In a sprayer that bridges a vine row, this upright ties the rear end of the left lower beam to the top frame. Heights are from its foot. The beam, 120 mm deep and 60 mm wide, butts on its front face from 0 to 120 mm. At the head, 1,570 mm up, a 60 mm deep cross member meets the row face and an 80 mm deep rail the outer face. A 40 mm square spray arm is welded to the row face at 250 mm. The row face also holds a pressure regulator on two M5 screws 76 mm apart, centred 80 mm up and 20 mm behind the post's middle. M5 hose clips sit on the front face at 310, 910 and 1,410 mm, 8 mm toward the row. A 3 mm steel cap is welded on the head, and a plastic plug closes the foot. The post hangs 2 kN of tank and beam and takes half of a 1,362 N fore-and-aft push. It lives outdoors; the yearly need is 20.

The hanging load is small; sway decides the section. Half the push, 681 N, over about 1,390 mm between beam and top frame, with both ends welded, gives 681 × 1.39 / 2 = 473 N m.

An 80 × 60 × 2 mm tube with its 80 mm side fore and aft has a section modulus of about 12,400 mm³, so it bends at 38 MPa. The 2 kN pull over 534 mm² adds 4 MPa. The 60 mm side matches the beam's width, so the faces run flush for welding.

It is S355 tube, sawn square to 1,570 mm, drilled, and painted with the frame. Running it past the beam's end to the beam's underside gives the beam its full depth of weld.

The five M5 fixings are 7 mm holes through one wall, for rivet nuts, because no hand reaches inside.

The part in build123d (millimetres):

```python
"""Middle post."""

import math
from build123d import *

def sin(a): return math.sin(math.radians(a))


def cos(a): return math.cos(math.radians(a))


def tan(a): return math.tan(math.radians(a))


SIDES = (-1, 1)  # left, right
X, Y, Z = Vector(1, 0, 0), Vector(0, 1, 0), Vector(0, 0, 1)
POST_TUBE = (80, 60, 2)
FRONT_TUBE = (80, 60, 1.5)  # front posts and front member
BEAM_TUBE = (120, 60, 2)
MEMBER_TUBE = POST_TUBE
RAIL_TUBE = (80, 40, 1.5)
LIGHT_TUBE = (60, 60, 2)
LEG_TUBE = LIGHT_TUBE
NOSE_TUBE = (60, 60, 2.5)
MEDIUM_TUBE = (60, 60, 3)
HEAVY_TUBE = (60, 60, 4)
SPINE_TUBE = (60, 100, 6)  # lies flat
ARM_TUBE = (50, 50, 3)
SMALL_TUBE = (40, 40, 1.5)
SLIM_TUBE = (25, 25, 1.5)
BRACE_TUBE = (50, 40, 1.5)
STRUT_TUBE = (50, 50, 2)
STOP_TUBE = (50, 50, 2.5)
VENT_D, DRAIN_INSET = 5, 20  # lets the gas out of a tube that is welded shut; at the tip of a brace or strut it drains it too
RIVET_NUT = {5: (7, 12), 8: (11, 16)}  # thread: hole, length; drawn without the bulge that setting raises
CLEAR_HEIGHT = 2200
SIDE_OUT = 1000  # outer faces of posts and lower beams
SIDE_IN = SIDE_OUT - POST_TUBE[1]
TOP = CLEAR_HEIGHT + POST_TUBE[1]
FRONT_X, MIDDLE_X, REAR_X = 40, 1110, 1640  # the three cross members
FRAME_END = REAR_X + POST_TUBE[0] / 2
BEAM_LOW = 690
BEAM_TOP = BEAM_LOW + BEAM_TUBE[0]
BEAM_Z = (BEAM_LOW + BEAM_TOP) / 2
BEAM_START, RAIL_START = -90, -60
SPINE_HALF, NOSE_HALF, MIDDLE_HALF = SPINE_TUBE[1] / 2, NOSE_TUBE[1] / 2, LIGHT_TUBE[0] / 2
NOSE_START, SPINE_START, SPINE_END = FRONT_X + POST_TUBE[0] / 2, MIDDLE_X + MIDDLE_HALF, 2190  # the nose runs through to the spine; a middle member butts on each side of it, and the three close the spine's end
COPE = 5  # a rear member's top and bottom walls reach this far over the spine's corners
SEAT = (54, 196, 12)
BLOCK_RISE = 54
PIVOT_Z = TOP + SEAT[2] + BLOCK_RISE
PORTAL_TUBE = MEDIUM_TUBE[0]
PORTAL_LOW = PIVOT_Z - PORTAL_TUBE / 2
AXLE_X, FORE_X = 2100, 1750  # the rear and the forward beam
AXLE_HALF, LEG_Y = 1260, 1200
TIE_ANGLE = 45
PIN_ROOT_D = 40
WELD_PLAY = 0.25
STOP_LENGTH = 185
LEG_FOOT = 660
FOOT_LENGTH = 110
BRACE_ANGLE = 12
BRACE_SPREAD = 330
STRUT_ANGLE, STRUT_SPREAD, STRUT_SHIFT = 16, 450, 14.5  # under the diagonal tie: set outward, so that its foot passes the brace's
FORE_HALF = LEG_Y - (AXLE_X - FORE_X) + STRUT_SHIFT / cos(TIE_ANGLE)  # each tie lies centred on its strut's head, and covers all of it
MITRE_PLATE = (PORTAL_TUBE, 65, 3)  # welded in between the forward beam and each tie, it keeps both square; the seam is ground flush under the strut
MITRE_BACK = MITRE_PLATE[2] / 2 / cos(TIE_ANGLE / 2)  # what it takes off each tube
FORE_END = FORE_HALF - MITRE_BACK
CASTER_R = 280
YOKE_Z, YOKE_OUT, YOKE_IN = 595, 40, 225
YOKE_LOW = YOKE_Z - MEDIUM_TUBE[0] / 2
ARM_ANGLE = 32
ARM_TAIL = 45
ARM_LENGTH = (YOKE_LOW - CASTER_R) / cos(ARM_ANGLE)
KINGPIN_ROOT_D = 38
SLEEVE_HEAD = (68, 30)
SLEEVE_Z = LEG_FOOT - SLEEVE_HEAD[1]
SLEEVE_SCREW_Z = 70
NIPPLE_Z = 85
STUB_ROOT_D = 32
TRAY_X = 675
TRAY_BOLTS = (-200, 0, 200)  # the outer ones stand beside the cheeks, which carry the floor
ISOLATOR_X, CHARGE_X = 1020, 1180  # on the right beam's outer face, reached from the alley
ISOLATOR_SCREWS, CHARGE_SCREWS = 84, 56
PUMP_X, PUMP_SCREWS = 1020, (90, 92)
SELECTOR_X, SELECTOR_SCREWS, SELECTOR_FOOT = 1265, 60, 30  # it joins the pump to one tank or the other; its screws lie this far under its ports
LINE_Z, REGULATOR_SCREWS = 770, 76  # the pressure lines; their regulator is on the left middle post's inner face
CLIP_T, CLIP_TAB, CLIP_Y = 1.5, 10, (200, 750)  # a clip's band, from its screw to its hose, and the clips on the rear members
CLIP_Z, BEAM_CLIP_X, CLIP_INSET = (1000, 1600, 2100), (1000, 1380), 8  # on the middle posts and the right beam, set toward the row
SPRAY_X = 1628
SPRAY_LENGTH = 370
SPRAY_INSET = 30
BOOM_POST = 410
BOOM_TUBE = (20, 1.5)
STATION_X = 20
STATION_Z = 1660
STATION_SCREWS = 110
CAMERA_Z = 2115
CAMERA_SCREWS = 76
RADAR_Z = 1000
REAR_RADAR_X = 1550
REAR_RADAR_SCREWS = 60
REAR_YAW = 45
LASER_X = 170
LASER_SCREWS = 104
TRUNKING_X = 36
TRUNKING_LOW = 1070
TRUNKING_SCREWS = (50, 500, 950)
JUNCTION_SCREWS = 40
JUNCTION_X = {-1: 700, 1: 240}
JUNCTION_Z = 793


def at(origin, z=Z, x=None):
    """A place: where a piece's origin, its z axis and its x axis lie."""
    return Plane(origin=origin, z_dir=z, x_dir=x).location


def corners_of(a, b):
    return [(i * a / 2, j * b / 2) for i in SIDES for j in SIDES]


def spout(d, start, way, length, mode=Mode.ADD):
    with Locations(at(Vector(start) + Vector(way) * length / 2, way)):
        Cylinder(d / 2, length, mode=mode)


def wall_hole(tube, face, z, d, across=0):
    """A hole through one wall of a tube: its mouth, its way in, its diameter and depth."""
    out = {"+X": X, "-X": -X, "+Y": Y, "-Y": -Y}[face]
    mouth = Vector(out.X * tube[0] / 2 + abs(out.Y) * across, out.Y * tube[1] / 2 + abs(out.X) * across, z)
    return mouth, -out, d, tube[2] + 1


def corner_radius(wall):
    return (2 if wall <= 6 else 1.5) * wall


def clip_loop(d):
    """The middle of a clip's loop for this diameter: how far from its screw, and off the tube."""
    return d / 2 + CLIP_TAB, d / 2 + CLIP_T + 0.5


def sawn_tube(tube, length, start=0, end=0, holes=()):
    """A tube along z from 0, its ends mitred about y."""
    width, depth, wall = tube
    with BuildPart() as piece:
        with BuildSketch(Plane.XY.offset(-width)):
            RectangleRounded(width, depth, corner_radius(wall))
            RectangleRounded(width - 2 * wall, depth - 2 * wall, corner_radius(wall) - wall, mode=Mode.SUBTRACT)
        extrude(amount=length + 2 * width)
        split(bisect_by=Plane((0, 0, 0), z_dir=(-sin(start), 0, cos(start))), keep=Keep.TOP)
        split(bisect_by=Plane((0, 0, length), z_dir=(-sin(end), 0, cos(end))), keep=Keep.BOTTOM)
        for mouth, way, d, deep in holes:
            spout(d, mouth, way, deep, Mode.SUBTRACT)
    return piece.part


NUT5, NUT8 = RIVET_NUT[5][0], RIVET_NUT[8][0]
ROOT_HOLE, MEMBER_START = PIN_ROOT_D + WELD_PLAY, SPINE_HALF - COPE
POST_LENGTH = TOP - BEAM_TOP
BEAM_LENGTH = REAR_X - POST_TUBE[0] / 2 - BEAM_START
BOOM_X = SPRAY_X + SMALL_TUBE[0] / 2 + clip_loop(BOOM_TUBE[0])[1]
REAR_RADAR_EARS = [(i * REAR_RADAR_SCREWS / 2 * cos(REAR_YAW), i * REAR_RADAR_SCREWS / 2 * sin(REAR_YAW)) for i in SIDES]  # rearward, outward


def unit_holes(tube, face, z, pitch, across=0):
    """Two rivet nuts for a unit."""
    return [wall_hole(tube, face, z + s * pitch / 2, NUT5, across) for s in SIDES]


def beam_holes(s):
    """For a lower beam's tray, junction box and rear radar; its +y face is toward the row."""
    return ([wall_hole(BEAM_TUBE, "-Y", TRAY_X + x - BEAM_START, NUT8) for x in TRAY_BOLTS]
            + unit_holes(BEAM_TUBE, "+Y", JUNCTION_X[s] - BEAM_START, JUNCTION_SCREWS, s * (JUNCTION_Z - BEAM_Z))
            + [wall_hole(BEAM_TUBE, "-X" if s > 0 else "+X", REAR_RADAR_X + x - BEAM_START, NUT5, -y) for x, y in REAR_RADAR_EARS])


def post_holes(s, *sensors):
    """For a front post's trunking and station, and for the sensors at these heights."""
    return ([wall_hole(FRONT_TUBE, "+Y", TRUNKING_LOW + z - BEAM_TOP, NUT5, s * (FRONT_X - TRUNKING_X)) for z in TRUNKING_SCREWS]
            + unit_holes(FRONT_TUBE, "-Y", STATION_Z - BEAM_TOP, STATION_SCREWS, s * (FRONT_X - STATION_X))
            + [hole for z in sensors for hole in unit_holes(FRONT_TUBE, "+X" if s > 0 else "-X", z - BEAM_TOP, CAMERA_SCREWS)])


def clip_holes(s):
    return [wall_hole(POST_TUBE, "-X", z - BEAM_LOW, NUT5, -s * CLIP_INSET) for z in CLIP_Z]


BRACE_LENGTH = (BRACE_SPREAD - LEG_TUBE[0] / 2) / sin(BRACE_ANGLE) + BRACE_TUBE[0] / 2 / tan(BRACE_ANGLE) - 20
STRUT_LENGTH = (STRUT_SPREAD - LEG_TUBE[0] / 2 / cos(45)) / sin(STRUT_ANGLE) + STRUT_TUBE[0] / 2 / tan(STRUT_ANGLE) - 10
TUBES = {
    "rail": (RAIL_TUBE, FRAME_END - RAIL_START, 0, 0, []),
    "lower_beam": (BEAM_TUBE, BEAM_LENGTH, 0, 0, beam_holes(-1) + [wall_hole(BEAM_TUBE, "+Y", PUMP_X + x - BEAM_START, NUT5, z) for x, z in corners_of(*PUMP_SCREWS)]
                   + unit_holes(BEAM_TUBE, "+Y", SELECTOR_X - BEAM_START, SELECTOR_SCREWS, SELECTOR_FOOT)),
    "right_beam": (BEAM_TUBE, BEAM_LENGTH, 0, 0, beam_holes(1) + [wall_hole(BEAM_TUBE, "+X", x - BEAM_START, NUT5, CLIP_INSET) for x in BEAM_CLIP_X]
                   + unit_holes(BEAM_TUBE, "-Y", ISOLATOR_X - BEAM_START, ISOLATOR_SCREWS) + unit_holes(BEAM_TUBE, "-Y", CHARGE_X - BEAM_START, CHARGE_SCREWS)),
    "left_post": (FRONT_TUBE, POST_LENGTH, 0, 0, post_holes(-1, RADAR_Z, CAMERA_Z)),
    "right_post": (FRONT_TUBE, POST_LENGTH, 0, 0, post_holes(1, RADAR_Z)),
    "middle_post": (POST_TUBE, TOP - BEAM_LOW, 0, 0, clip_holes(-1) + unit_holes(POST_TUBE, "+Y", LINE_Z - BEAM_LOW, REGULATOR_SCREWS, BOOM_X - REAR_X)),
    "right_middle_post": (POST_TUBE, TOP - BEAM_LOW, 0, 0, clip_holes(1)),
    "front_member": (FRONT_TUBE, 2 * SIDE_IN, 0, 0, [wall_hole(FRONT_TUBE, "+Y", SIDE_IN, VENT_D)]),
    "middle_member": (LIGHT_TUBE, SIDE_OUT - NOSE_HALF, 0, 0, [wall_hole(LIGHT_TUBE, "-X", 200, VENT_D)]),
    "rear_member": (MEMBER_TUBE, SIDE_IN - MEMBER_START, 0, 0, [wall_hole(MEMBER_TUBE, "-X", y - MEMBER_START, NUT5) for y in CLIP_Y]),
    "stop_lug": (STOP_TUBE, STOP_LENGTH, 0, 0, [wall_hole(STOP_TUBE, "+X", FORE_X - REAR_X + MEMBER_TUBE[0] / 2, NUT8)]),
    "nose": (NOSE_TUBE, SPINE_START - NOSE_START, 0, 0, unit_holes(NOSE_TUBE, "-X", LASER_X - NOSE_START, LASER_SCREWS)),
    "spine": (SPINE_TUBE, SPINE_END - SPINE_START, 0, 0, []),
    "spray_arm": (SMALL_TUBE, SPRAY_LENGTH, 0, 0, [wall_hole(SMALL_TUBE, "+X", SPRAY_LENGTH - SPRAY_INSET, NUT5)]),
    "boom_post": (SLIM_TUBE, BOOM_POST, 0, 0, [wall_hole(SLIM_TUBE, "+X", BOOM_POST - SPRAY_INSET, NUT5)]),
    "axle_beam": (MEDIUM_TUBE, 2 * AXLE_HALF, 0, 0, [wall_hole(MEDIUM_TUBE, f, AXLE_HALF, ROOT_HOLE) for f in ("+X", "-X")]),
    "fore_beam": (MEDIUM_TUBE, 2 * FORE_END, TIE_ANGLE / 2, -TIE_ANGLE / 2, [wall_hole(MEDIUM_TUBE, f, FORE_END, ROOT_HOLE) for f in ("+X", "-X")]
                  + [wall_hole(MEDIUM_TUBE, "+Y", 100, VENT_D)]),
    "tie": (MEDIUM_TUBE, (AXLE_X - PORTAL_TUBE / 2 - FORE_X) / sin(TIE_ANGLE) - MITRE_BACK, TIE_ANGLE / 2, -TIE_ANGLE, []),
    "leg": (LEG_TUBE, PORTAL_LOW - LEG_FOOT - FOOT_LENGTH, 0, 0, []),
    "leg_foot": (HEAVY_TUBE, FOOT_LENGTH, 0, 0, [wall_hole(HEAVY_TUBE, f, SLEEVE_Z + SLEEVE_SCREW_Z - LEG_FOOT, 8.5) for f in ("+Y", "-Y")]
                 + [wall_hole(HEAVY_TUBE, "+X", SLEEVE_Z + NIPPLE_Z - LEG_FOOT, 14)]),
    "brace": (BRACE_TUBE, BRACE_LENGTH, BRACE_ANGLE, 0, [wall_hole(BRACE_TUBE, "-X", BRACE_LENGTH - DRAIN_INSET, VENT_D)]),
    "strut": (STRUT_TUBE, STRUT_LENGTH, STRUT_ANGLE, 0, [wall_hole(STRUT_TUBE, "-X", STRUT_LENGTH - DRAIN_INSET, VENT_D)]),
    "yoke": (MEDIUM_TUBE, YOKE_OUT + YOKE_IN, 0, 0, [wall_hole(MEDIUM_TUBE, f, YOKE_OUT, KINGPIN_ROOT_D + WELD_PLAY) for f in ("+X", "-X")]),
    "caster_arm": (ARM_TUBE, ARM_LENGTH + ARM_TAIL, -ARM_ANGLE, 0, [wall_hole(ARM_TUBE, f, ARM_LENGTH, STUB_ROOT_D + WELD_PLAY) for f in ("+Y", "-Y")]),
}

result = sawn_tube(*TUBES['middle_post'])
```
